At the far end of a slide's toothed belt, a free pulley turns the belt back to its drive.

- Belt: 25 mm wide, its middle at z 52. Its toothed side runs on the pulley. The two strands must stay parallel, with their toothed faces 37 mm apart as at the drive.
- Load: up to 1,650 N from the two strands, always from the same side. Speed 150 rpm.
- Axle: fixed, with two deep-groove bearings 12 x 28 x 8. Their inner rings stand between a shoulder at z 36 and a washer at z 68.2.
- Inner rings are 17 mm across outside and must touch nothing that turns.
- The belt may not wander off.
- Clean, dry room; sealed bearings.
- Quantity: 60 a year.

The tread is plain, since a free pulley passes no torque. At the drive the belt's teeth, 1.2 mm high, sink into gaps; here they ride on the tread. At 37 mm diameter, the same as the drive pulley, it would hold the toothed faces 39.4 mm apart, 2.4 mm too far, and the strands would not be parallel. So the tread is 37 - 2 x 1.2 = 34.6 mm in diameter. The tread is 28 mm wide, 3 mm more than the belt, between two flanges of 44 mm that keep the belt on.

The pulley is turned from 6061-T6. Each end has a seat for one bearing, 8 mm deep, so the overall width of 32 mm puts both outer faces flush and leaves 0.2 mm of play on the axle. The load stands still while the outer rings turn, and a loose ring would creep. So the seats are bored 0.02 mm under the ring's 28 mm.

Between the seats the bore is 24 mm. That leaves a 2 mm shoulder for each outer ring and stays well clear of the 17 mm inner rings. About 3.3 mm of wall remains between seat and tread. The tread and one seat are cut in one chucking, so they run true to each other.

The model, in FreeCAD:

```python
"""Idler pulley."""

import math
import FreeCAD as App
import Part
from FreeCAD import Vector

BELT_PITCH = 5
PITCH_LINE = 0.6
TOOTH_DEPTH = 1.2  # the height of an AT5 tooth
PULLEY_TEETH = 24
IDLER_BEARING = (12, 28, 8, 17.1)
SEAT_PRESS = 0.02
PULLEY_Z = (36, 68)


def tip_radius(teeth):
    return round(teeth * BELT_PITCH / (2 * math.pi) - PITCH_LINE, 1)


BELT_R = tip_radius(PULLEY_TEETH)
TREAD_R = BELT_R - TOOTH_DEPTH  # the belt's teeth ride on the plain tread


def turned(profile):
    """A half section of (radius, z) revolved about z."""
    points = [Vector(r, 0, z) for r, z in profile]
    section = Part.Face(Part.makePolygon(points + points[:1]))
    return section.revolve(Vector(0, 0, 0), Vector(0, 0, 1), 360)


def seats_for(bearing, low, high, fit, play=0):
    """A bore with a seat for a bearing at each end; its shoulders touch the outer rings only."""
    r, w = (bearing[1] + fit) / 2, bearing[2] + play / 2
    return [
        (r + 0.5, low), (r, low + 0.5), (r, low + w), (r - 2, low + w), (r - 2, high - w), (r, high - w), (r, high - 0.5), (r + 0.5, high)
    ]


IDLER_OUTSIDE = [
    (BELT_R + 3.5, PULLEY_Z[0]), (BELT_R + 3.5, PULLEY_Z[0] + 2), (TREAD_R, PULLEY_Z[0] + 2), (TREAD_R, PULLEY_Z[1] - 2),
    (BELT_R + 3.5, PULLEY_Z[1] - 2), (BELT_R + 3.5, PULLEY_Z[1]),
]
IDLER_INSIDE = seats_for(IDLER_BEARING, *PULLEY_Z, -SEAT_PRESS)

pulley = turned(IDLER_OUTSIDE + IDLER_INSIDE[::-1])

result = pulley
Part.show(result)
```
